The input amplifier of a measuring instrument picks up every stray field. Cover its part of the circuit board.

Datum: the board's upper face, centre of the protected area. That area is 84 mm wide and 56 mm deep, with parts up to 10 mm high. Ground pads lie at the middle of each side, at x = ±43 and y = ±29. Two cable headers, each 15 mm wide and 5.8 mm high, lie inside at x = ±26. Their mouths face forward at y = -29, and their plugs must go in and out with the cover in place.

Other connectors start 46.7 mm to the left of the centre. The case's lid is 27.9 mm above the board. Between the pads, tracks run under the cover's edge and must not touch it.

It stays put for the instrument's life and carries no load. Dry indoor air; 50 a year.

The cover must conduct, take solder and stay clear of the tracks. It is a can of 0.5 mm steel DC01, laser-cut flat, with four walls bent down and then tinned for soldering. That needs no press tool at 50 a year.

Outside it measures 86 x 58 mm, which puts the walls on the ground pads and leaves 3.7 mm to the connectors at the left. It is 12 mm high, so 11.5 mm remains inside for 10 mm parts.

The walls end 0.8 mm above the board and pass over the tracks. Only one tab, 4 mm wide, at the middle of each wall reaches down to its pad. Such narrow tabs draw little heat from the iron.

Two notches in the front wall, 16 wide and 6.5 high, fit round the header mouths. The headers stay under the roof and the plugs go in from outside. The corners stay open by a narrow slit, so each wall bends freely.

CAD program (CadQuery, mm):

```python
"""Shield. A folded can over the analog part and both cell headers; its top lies on z = 0, and it stands on four tabs."""

import cadquery as cq

SHIELD_AT, SHIELD_W, SHIELD_L, SHIELD_H, SHIELD_T, SHIELD_TAB, SHIELD_LIFT = (0, -33), 86, 58, 12, 0.5, 4, 0.8
CELL_HEADERS = {"single": -26, "combined": 26}
CELL_NOTCH_W = 16
CELL_NOTCH_H = 6.5


def channel(plane, width, deep, t, r, half_length):
    """A channel of sheet with its back on z = 0, open toward -z."""
    outer = r + t
    return (
        cq.Workplane(plane)
        .moveTo(-width / 2, -deep)
        .vLineTo(-outer)
        .tangentArcPoint((outer, outer))
        .hLineTo(width / 2 - outer)
        .tangentArcPoint((outer, -outer))
        .vLineTo(-deep)
        .hLine(-t)
        .vLineTo(-outer)
        .tangentArcPoint((-r, r))
        .hLineTo(outer - width / 2)
        .tangentArcPoint((-r, -r))
        .vLineTo(-deep)
        .close()
        .extrude(half_length, both=True)
    )


bend, wall = 2 * SHIELD_T, SHIELD_H - SHIELD_LIFT
can = cq.Workplane("XY")
for side, across, along in (("XZ", SHIELD_W, SHIELD_L), ("YZ", SHIELD_L, SHIELD_W)):
    can = can.add(channel(side, across, wall, SHIELD_T, SHIELD_T, along / 2 - bend - SHIELD_T))
    can = can.add(channel(side, across, SHIELD_H, SHIELD_T, SHIELD_T, SHIELD_TAB / 2))
can = can.combine()

notches = (
    cq.Workplane("XY", origin=(0, -SHIELD_L / 2, -SHIELD_H))
    .pushPoints([(x - SHIELD_AT[0], 0) for x in CELL_HEADERS.values()])
    .rect(CELL_NOTCH_W, 2 * bend)
    .extrude(CELL_NOTCH_H)
)

result = can.cut(notches)
```
